A servo turns a camera turret through a toothed belt, and this pulley sits on the servo's output disc; the turret's own pulley has 28 teeth and one flange, below the belt, and the ratio must be 1:1. Heights count from the disc's upper face: the belt is HTD 3M, 6 mm wide, and runs from 4 to 10 mm, while the disc is 16 mm across with two M2 threads 5.5 mm either side of its axis, to be reached from above. The torque is 0.3 N m in use and 1.5 N m at the servo's peak, the belt is laid over the turret's pulley from above before this one is lowered into it, and 60 pulleys are needed a year.

Equal ratio means 28 teeth, which gives 26.0 mm over the teeth. At the servo's peak the belt pulls with 1.5/0.0134 = 112 N, spread over half the teeth, so printed resin will do, and it forms teeth, flange and seat in one go.

The toothed rim is 8 mm wide, from 3 to 11 mm above the disc, which leaves the belt 1 mm each side. There is only one flange, above the belt. The turret's is below, so between them they hold the belt in both directions, and this pulley can still be lowered straight into it.

A foot 22 mm across lifts the rim to the belt's height. The screws go down a well 18 mm across onto a floor 4 mm thick, so an M2 × 6 reaches 2 mm into the disc. At peak each screw carries 1.5/0.011 = 136 N, or 17 MPa on the floor's holes. A 5.2 mm hole gives access to the middle.

The part in FreeCAD (millimetres):

```python
"""Drive pulley. z = 0 is the toothed rim's lower edge, 3 mm above the disc's upper face."""

import math
import FreeCAD as App
import Part
from FreeCAD import Vector

POD_PLY = 4
M2_CLEAR = 2.4
STANDARD_TAB_AT = 13
DISC_HOLES = 5.5
DECK_Z = -110
DECK_TOP = DECK_Z + POD_PLY
DAMPER = (10, 15)
BASE_Z = DECK_TOP + DAMPER[1]
PULLEY_TEETH = 28
BELT_PITCH = 3
BELT_Z = -74
PULLEY_WIDTH = 8
PULLEY = PULLEY_TEETH * BELT_PITCH / math.pi - 0.76  # over the teeth


def pulley_rim(flange_z):
    """The toothed rim of an HTD 3M pulley, from z = 0, with one flange. The two pulleys' flanges lie on opposite sides, so that the belt slides straight on."""
    r = 1.8 / 2
    inner = PULLEY / 2 - 2.5 / 2 + r
    outer = PULLEY / 2 + 2.5 / 2
    arc = Part.Arc(Vector(inner, r, 0), Vector(inner - r, 0, 0), Vector(inner, -r, 0)).toShape()
    sides = Part.makePolygon([
        Vector(inner, -r, 0),
        Vector(outer, -r, 0),
        Vector(outer, r, 0),
        Vector(inner, r, 0),
    ])
    gap = Part.Face(Part.Wire([arc] + sides.Edges)).extrude(Vector(0, 0, PULLEY_WIDTH))
    gaps = [gap.rotated(Vector(0, 0, 0), Vector(0, 0, 1), i * 360 / PULLEY_TEETH)
            for i in range(PULLEY_TEETH)]
    rim = Part.makeCylinder(PULLEY / 2, PULLEY_WIDTH).cut(gaps)
    flange = Part.makeCylinder(PULLEY / 2 + 2, 1, Vector(0, 0, flange_z))
    return rim.fuse(flange).removeSplitter()


DRIVE_FOOT = BELT_Z - BASE_Z - STANDARD_TAB_AT - 1

pulley = pulley_rim(PULLEY_WIDTH)
foot = Part.makeCylinder(PULLEY / 2 - 2, DRIVE_FOOT, Vector(0, 0, -DRIVE_FOOT))
pulley = pulley.fuse(foot).removeSplitter()
pulley = pulley.cut(Part.makeCylinder(9, PULLEY_WIDTH, Vector(0, 0, 1)))
for x, radius in ((0, 2.6), (DISC_HOLES, M2_CLEAR / 2), (-DISC_HOLES, M2_CLEAR / 2)):
    hole = Part.makeCylinder(radius, DRIVE_FOOT + PULLEY_WIDTH, Vector(x, 0, -DRIVE_FOOT - 1))
    pulley = pulley.cut(hole)

result = pulley
Part.show(result)
```
